Design the rear cross piece of a small welded reel trolley, 600 a year. Take the middle of its axis as datum, 57.5 mm above the floor. At each end it meets a side rail of 22 x 22 x 2 mm square steel tube at right angles; the rails' centrelines lie 179 mm either side of the datum, and the corners must close flush. A foot post of the same tube stands under each corner. A 4 mm side plate, which carries one end of the cable drum, lies against the rear face and is held by two M8 bolts, 94 mm either side of the datum at axis height. The drum's weight and a snagged cable put up to 250 N up or down on either bolt, and the operator may stand on one end with 150 N. The trolley works outdoors in rain and mud.

The piece has to close a frame corner at each end and take two bolts without being crushed. I use the rails' own 22 x 22 x 2 mm steel tube, sawn, so the faces meet flush. Both ends are mitred at 45 degrees, which closes the open tube ends at the corners. The tube is 380 mm long on the rear face and 336 mm on the front.

Strength is no issue: 250 N at a bolt, 85 mm from the rail, gives at most 250 x 85 / 890 = 24 MPa, with the tube's rounded corners and the bolt holes taken off the section.

The M8 bolts matter more, since tightening them would pull the 2 mm walls together. Each hole is therefore 12 mm through the rear wall and 9 mm through the front. A 20 mm spacer sleeve drops in from behind, rests on the front wall's inside and ends flush with the rear face, so the clamping force runs through the sleeve. Powder coat after welding protects the outside. The sleeve is 11.9 mm across, and a coat of 0.06 mm or more would narrow its hole to 11.88 mm or less, so the bolt holes are plugged during coating.

The part in CadQuery (millimetres):

```python
"""Rear tube, along Z with its middle at the origin; +x points to the trolley's rear and +y up."""

import cadquery as cq

TUBE, TUBE_WALL, TUBE_INNER_R = 22, 2, 0.5
SPACER_L = TUBE - TUBE_WALL
SPACER_M8 = 12
RAIL_X = 179
SIDE_BOLT_X = 94


def square_tube(length, w=TUBE, h=TUBE, wall=TUBE_WALL):
    """Square tube along Z with its middle at the origin."""
    bore = (
        cq.Workplane("XY")
        .box(w - 2 * wall, h - 2 * wall, length)
        .edges("|Z")
        .fillet(TUBE_INNER_R)
    )
    return (
        cq.Workplane("XY")
        .box(w, h, length)
        .edges("|Z")
        .fillet(TUBE_INNER_R + wall)
        .cut(bore)
    )


# 45 degree mitres at both ends, the +x side being the longer
mitres = (
    cq.Workplane("XZ")
    .polyline([
        (-TUBE, -RAIL_X + TUBE),
        (TUBE, -RAIL_X - TUBE),
        (TUBE, RAIL_X + TUBE),
        (-TUBE, RAIL_X - TUBE),
    ])
    .close()
    .extrude(TUBE, both=True)
)

SIDE_HOLES = [(0, s * SIDE_BOLT_X) for s in (-1, 1)]

tube = (
    square_tube(2 * (RAIL_X + TUBE))
    .intersect(mitres)
    .copyWorkplane(cq.Workplane("YZ", origin=(TUBE / 2, 0, 0)))
    .pushPoints(SIDE_HOLES)
    .cboreHole(9, SPACER_M8, SPACER_L)
)

result = tube
```
